This hub joins a motor shaft to a pack of flexible steel discs in a servo coupling. z = 0 is the face toward the discs.

- Shaft: plain, 14 h6. It must be held without play at 4.5 N m in both directions, and be removable with a hex key from the side.
- The pack is fixed to the hub on a 43 mm circle at 122.5, 147.5, 302.5 and 327.5°, by M4 screws that reach 5.8 mm in. Bush noses 5.47 mm across and 0.9 mm long centre it.
- On the same circle at 32.5, 57.5, 212.5 and 237.5°, screws with 7 mm heads and 7.5 mm spacers hold the pack to the next piece. They are put in and tightened through the fitted hub, and must not touch it.
- Room: 60 mm across, 24 mm long.
- It spins at up to 6,000 rpm, so it has to be balanced.
- Yearly need: 100,000.

A plain shaft without play calls for a clamp. The hub is turned from 7075 aluminium, 53 x 19.5 mm, and drilled. A 1.5 mm slit and a 2 mm cross cut then free two jaws, so clamping doesn't bend the face that carries the discs.

The cross cut starts at z 6.5, beyond the pack's screws, which end at 5.8. The slit runs on past the bore, so the jaws flex easily.

One M5 screw closes them, 18.2 mm off the axis. If they pressed with only the screw's own force, 4.5 N m at a friction of 0.12 would need 2.7 kN, about 190 MPa in the screw. Its counterbore leaves 1 mm of metal above the cross cut.

Four 8.3 mm holes run right through for the other screws and their spacers. Seats 5.5 mm across and 1.1 mm deep centre the pack. Slit, cuts and clamp screw upset the balance, so two blind holes, 9.5 mm deep in the disc face, correct it.

The part in build123d (millimetres):

```python
"""Coupling hub. z = 0 faces the disc pack."""

import math
from build123d import *

EDGE = 0.3  # broken edges and lead-ins
PITCH = {2: 0.4, 2.5: 0.45, 3: 0.5, 4: 0.7, 5: 0.8}
CLEAR = {2: 2.4, 2.5: 2.9, 3: 3.4, 5: 5.5}
COUPLING_D, COUPLING_BORE, COUPLING_EDGE = 53, 14, 0.5
CLAMP_HUB_L = 19.5
PACK_PCD = 43
PAIR_ANGLE = 12.5
PACK_M = 4
HEAD_HOLE = 8.3
PACK_THREAD, PACK_DRILL = 7.1, 8.2
TRIM_R, TRIM_ANGLES, TRIM_DEPTH = 13.5, (9, -33), 9.5  # two holes under the leaves balance the cuts and the clamp screw
CROSS_CUT_Z, CROSS_CUT_W, CROSS_CUT_X, HUB_GROOVE = 6.5, 2, 3.5, 0.3
SLIT_W, SLIT_END, SLIT_SAW = 1.5, 20, 63
CLAMP_X = -18.2
CLAMP_Z = 14
CLAMP_SEAT = 9.5
CLAMP_BORE = 9
CLAMP_M = 5
CLAMP_THREAD_END = -11.5  # runs out into a head hole
LEAF_HOLE = 5.5
BUSH_SEAT = 1.1


def polar(radius, angle):
    return radius * math.cos(math.radians(angle)), radius * math.sin(math.radians(angle))


def hole_pairs(*angles):
    """The coupling's bolts stand in pairs about each of these angles."""
    return [polar(PACK_PCD / 2, angle + side * PAIR_ANGLE) for angle in angles for side in (-1, 1)]


def level(z):
    return Plane.XY.offset(z)


TRIM_HOLES = [polar(TRIM_R, angle) for angle in TRIM_ANGLES]
RING_BOLTS, HUB_BOLTS = hole_pairs(45, 225), hole_pairs(135, 315)


def annulus(outside, bore, z=0):
    with BuildSketch(level(z)) as ring:
        Circle(outside / 2)
        Circle(bore / 2, mode=Mode.SUBTRACT)
    return ring.sketch


def circles(places, diameter, z=0):
    with BuildSketch(level(z)) as pattern:
        with Locations(*places):
            Circle(diameter / 2)
    return pattern.sketch


SLIT_CENTRE_Z = CROSS_CUT_Z + EDGE + SLIT_SAW / 2
SLIT_CENTRE_X = SLIT_END - math.sqrt((SLIT_SAW / 2) ** 2 - (SLIT_CENTRE_Z - CLAMP_HUB_L) ** 2)

across = Plane((CLAMP_X, 0, CLAMP_Z), z_dir=(0, 1, 0))
with BuildPart() as hub:
    extrude(annulus(COUPLING_D, COUPLING_BORE), amount=CLAMP_HUB_L)
    chamfer(hub.edges().filter_by(GeomType.CIRCLE), COUPLING_EDGE)
    extrude(annulus(COUPLING_D + 1, COUPLING_D - 2 * HUB_GROOVE, CROSS_CUT_Z), amount=CROSS_CUT_W, mode=Mode.SUBTRACT)
    extrude(circles(RING_BOLTS, HEAD_HOLE), amount=CLAMP_HUB_L, mode=Mode.SUBTRACT)
    extrude(circles(RING_BOLTS, HEAD_HOLE + 2 * EDGE, CLAMP_HUB_L), amount=-2 * EDGE, taper=45, mode=Mode.SUBTRACT)
    extrude(circles(HUB_BOLTS, PACK_M), amount=PACK_THREAD, mode=Mode.SUBTRACT)
    extrude(circles(HUB_BOLTS, PACK_M - PITCH[PACK_M]), amount=PACK_DRILL, mode=Mode.SUBTRACT)
    extrude(circles(HUB_BOLTS, LEAF_HOLE), amount=BUSH_SEAT, mode=Mode.SUBTRACT)
    extrude(circles(TRIM_HOLES, HEAD_HOLE), amount=TRIM_DEPTH, mode=Mode.SUBTRACT)
    # the cross cut and the slit free two jaws
    with Locations((CROSS_CUT_X, 0, CROSS_CUT_Z)):
        Box(COUPLING_D, COUPLING_D + 1, CROSS_CUT_W, align=(Align.MAX, Align.CENTER, Align.MIN), mode=Mode.SUBTRACT)
    with BuildSketch(Plane.XZ):
        with Locations((SLIT_CENTRE_X - COUPLING_D / 2, SLIT_CENTRE_Z)):
            SlotCenterToCenter(COUPLING_D, SLIT_SAW)
    extrude(amount=SLIT_W / 2, both=True, mode=Mode.SUBTRACT)
    # the clamp screw's counterbore, clearance hole and thread
    for start, diameter, length in ((CLAMP_SEAT, CLAMP_BORE, COUPLING_D / 2), (0, CLEAR[CLAMP_M], CLAMP_SEAT), (0, CLAMP_M, CLAMP_THREAD_END)):
        with BuildSketch(across.offset(start)):
            Circle(diameter / 2)
        extrude(amount=length, mode=Mode.SUBTRACT)

result = hub.part
```
